- The bone between knuckle and middle joint in two fingers of a child's prosthetic hand; 60 a year.
- Datum: knuckle axis. The finger runs toward -y and bends toward +z. The middle joint's axis is at y = -30.5 mm.
- At both axes a tongue 6.8 mm wide, of 5.6 mm radius, turns 0 to 90° in this part. Its open stop reaches 4.3 mm into the segment's side, down to z = -5.6. The +z face of its neck, 4.4 mm from the axis, stops the shut joint.
- Each axle is an M2 screw in two flanged ball bearings, 2 × 6 × 2.5 mm, flange 7.2 × 0.6, inner faces 7.4 mm apart.
- A 0.4 mm tendon passes on the +z side and a 1.4 mm elastic cord at z = -3.7. A crossed cord links the two tongues.
- The next finger's axis is 15.5 mm away.
- Loads: 20 N halfway along; a 10 N knock 69 mm from the knuckle.

Both ends do the same work, so the segment is a fork at each end with a solid middle. I sinter it in PA12 on its side, so that the layers run along the finger, and ream the bearing seats.

The cheeks stand 7.4 mm apart, which leaves 0.3 mm beside each tongue, and are 11.8 mm across outside. With screw heads and nuts the finger still passes its neighbour.

The knock gives 690 N mm at the knuckle. On a lever of 4.8 mm the stop takes 144 N on about 7 mm², or 20 MPa, where sintered nylon stands about 45.

One slot, 2 mm wide and 8.1 mm high, carries all three cords, so nothing needs threading through separate holes. Steel pins, 1 mm thick and 9.2 mm from each axis, hold the tendon down when the finger bends; their holes are drilled across.

The palm side has a raised pad with 1 mm diamonds for grip.

CAD program (FreeCAD, mm):

```python
"""First segment long."""

import math
import FreeCAD as App
import Part
from FreeCAD import Vector

GAP = 0.2  # the recess of a bearing's flange is so much wider than the flange
SEAT_LEAD = 0.15  # lead-in of the bearing seats
LONG = 30.5
CHEEK_R, CHEEK_IN, CHEEK_OUT = 6, 3.7, 5.9
TONGUE_R = 5.6
GROOVE_HALF = 1
STOP_Y = 4.3  # the beak of a tongue meets the fork here when the joint is open
NECK_Z, LIP_Z = 4.4, 5  # the lip of a fork meets the tongue's neck when the joint is shut
PAD_Z, KNURL, KNURL_PITCH, KNURL_H = 5.2, 1, 1.5, 0.3  # grip of the digits, as fine as powder prints it
TENDON_Z = 2.4
ELASTIC_Z = -3.7
GUIDE_D = 1
GUIDE_Y = 9.2
GUIDE_Z = 3.1
JOINT_BEARING, FLANGE = (2, 6, 2.5), (7.2, 0.6)
PRESS = 0.04
GLUE_GAP = 0.04


def block(x, y, z):
    """A box between two values of each coordinate."""
    return Part.makeBox(x[1] - x[0], y[1] - y[0], z[1] - z[0], Vector(x[0], y[0], z[0]))


def polygon(points):
    """A flat face with the given corners."""
    return Part.Face(Part.makePolygon(points + points[:1]))


def spline(points, first, last):
    """A cubic spline that passes the points at parameters 0, 1, 2..., with the given slopes at its ends."""
    n = len(points) - 1
    poles = [points[0], points[0] + first * (1 / 3), *points[1:-1], points[-1] - last * (1 / 3), points[-1]]
    for _ in range(60):  # the inner poles settle quickly
        for k in range(1, n):
            before = 1 / 4 if k == 1 else 1 / 6
            after = 1 / 4 if k == n - 1 else 1 / 6
            poles[k + 1] = (points[k] - poles[k] * before - poles[k + 2] * after) * (1 / (1 - before - after))
    curve = Part.BSplineCurve()
    curve.buildFromPolesMultsKnots(poles, [4] + [1] * (n - 1) + [4], [float(k) for k in range(n + 1)], False, 3)
    return curve.toShape()


def section(y, width, back, palm, fullness, count, step):
    """A closed outline across y. Fullness of the back and of the palm: 2 is an ellipse, 8 nearly square."""
    points = []
    for k in range(count):
        across, up = math.sin(2 * math.pi * k / count), -math.cos(2 * math.pi * k / count)
        n = fullness[0 if up < 0 else 1]
        reach = (abs(across) ** n + abs(up) ** n) ** (-1 / n)
        u, w = across * reach, up * reach
        points.append(Vector(width * u / 2, y, back + (palm - back) * (w + 1) / 2))
    slopes = [(points[k - 2] - points[k - 1] * 8 + points[(k + 1) % count] * 8 - points[(k + 2) % count]) * (1 / 12) for k in range(count)]
    runs = [[k % count for k in range(start, start + step + 1)] for start in range(step // 2, count, step)]
    return Part.Wire([spline([points[k] for k in run], slopes[run[0]], slopes[run[-1]]) for run in runs])


def limb(rows, back, pad):
    """A digit's body through rows (y, width, back, pad)."""
    sections = [section(y, w, z0, z1, (back, pad), 24, 6) for y, w, z0, z1 in rows]
    return Part.makeLoft(sections, True, False, False, 8)


def knurl(width, length):
    """Raised diamonds on z = 0, about the origin."""
    step, reach = KNURL_PITCH / math.sqrt(2), KNURL / math.sqrt(2)
    across, along = int((width / 2 - reach) / step), int((length / 2 - reach) / step)
    corners = [Vector(reach, 0, -KNURL_H), Vector(0, reach, -KNURL_H), Vector(-reach, 0, -KNURL_H), Vector(0, -reach, -KNURL_H)]
    diamond = polygon(corners).extrude(Vector(0, 0, 2 * KNURL_H))
    return [
        diamond.translated(Vector(i * step, j * step, 0))
        for i in range(-across, across + 1)
        for j in range(-along, along + 1)
        if (i + j) % 2
    ]


def drum(radius, half, edge):
    body = Part.makeCylinder(radius, 2 * half, Vector(-half, 0, 0), Vector(1, 0, 0))
    return body.makeFillet(edge, [e for e in body.Edges if isinstance(e.Curve, Part.Circle)])


def flanged_seats(half, bearing, flange):
    """Along x, for two flanged bearings whose outer faces are at x = +-half."""
    shoulder = half - flange[1]
    r, recess = (bearing[1] - PRESS) / 2, (flange[0] + GAP) / 2
    side = [(half, 0), (half, recess), (shoulder, recess), (shoulder, r + SEAT_LEAD), (shoulder - SEAT_LEAD, r)]
    profile = [Vector(x, 0, z) for x, z in side] + [Vector(-x, 0, z) for x, z in reversed(side)]
    return polygon(profile).revolve(Vector(0, 0, 0), Vector(1, 0, 0), 360)


def guide_way(face):
    """The hole of a guide pin, and the slit in which the tendon rises from it when the joint bends."""
    return [
        Part.makeCylinder((GUIDE_D + GLUE_GAP) / 2, 16, Vector(-8, -GUIDE_Y, GUIDE_Z), Vector(1, 0, 0)),
        block((-0.6, 0.6), (1 - GUIDE_Y, 0.5 - face), (TENDON_Z, 8)),
    ]


def fork_ways():
    """Slot, bearing seats and tendon guide of a fork whose body points to -y."""
    slot = TONGUE_R + 0.3
    ways = Part.makeCylinder(slot, 2 * CHEEK_IN, Vector(-CHEEK_IN, 0, 0), Vector(1, 0, 0))
    corners = [(-STOP_Y, -9), (9, -9), (9, 9), (-NECK_Z, 9), (-NECK_Z, -1), (-STOP_Y, -1)]
    opening = polygon([Vector(-CHEEK_IN, y, z) for y, z in corners]).extrude(Vector(2 * CHEEK_IN, 0, 0))
    seats = flanged_seats(CHEEK_IN + JOINT_BEARING[2], JOINT_BEARING, FLANGE)
    return ways.fuse([opening, seats, *guide_way(NECK_Z)]).removeSplitter()


def forked_segment(length, radius):
    back, pad = 0.15 - radius, length - 2 * radius - 2.4
    segment = limb([(0, 10.4, back + 0.2, 3), (-length / 4, 11.4, back, 4), (-length / 2, 12.1, back, 4.6), (-length * 3 / 4, 11.4, back, 4), (-length, 10.4, back + 0.2, 3)], 2.6, 3)
    end = drum(radius, CHEEK_OUT, 1.3)

    grip = block((-5.5, 5.5), (-(length + pad) / 2, -(length - pad) / 2), (0.5, PAD_Z))
    grip = grip.makeFillet(1.8, [e for e in grip.Edges if abs(e.Vertexes[0].Z - e.Vertexes[1].Z) > 1])
    grip = grip.makeFillet(1.2, [e for e in grip.Edges if e.CenterOfMass.z > PAD_Z - 0.01])
    diamonds = [d.translated(Vector(0, -length / 2, PAD_Z)) for d in knurl(9, pad - 2.2)]

    lips = block((-CHEEK_IN - 0.7, CHEEK_IN + 0.7), (NECK_Z - length, -NECK_Z), (-LIP_Z, LIP_Z))
    lips = lips.makeFillet(1, [e for e in lips.Edges if abs(e.Vertexes[0].Y - e.Vertexes[1].Y) > 1])

    segment = segment.fuse([end, end.translated(Vector(0, -length, 0)), grip, lips, *diamonds]).removeSplitter()

    ways = fork_ways()
    other_ways = ways.rotated(Vector(0, -length / 2, 0), Vector(0, 0, 1), 180)

    # slot for tendon, link cord and elastic
    a, b = Vector(-GROOVE_HALF, 0, ELASTIC_Z), Vector(-GROOVE_HALF, 0, TENDON_Z)
    c, d = Vector(GROOVE_HALF, 0, TENDON_Z), Vector(GROOVE_HALF, 0, ELASTIC_Z)
    outline = Part.Wire([
        Part.LineSegment(a, b).toShape(),
        Part.Arc(b, Vector(0, 0, TENDON_Z + GROOVE_HALF), c).toShape(),
        Part.LineSegment(c, d).toShape(),
        Part.Arc(d, Vector(0, 0, ELASTIC_Z - GROOVE_HALF), a).toShape(),
    ])
    slot = Part.Face(outline).extrude(Vector(0, -length, 0))

    return segment.cut(ways).cut(other_ways).cut(slot).removeSplitter()


result = forked_segment(LONG, CHEEK_R)
Part.show(result)
```
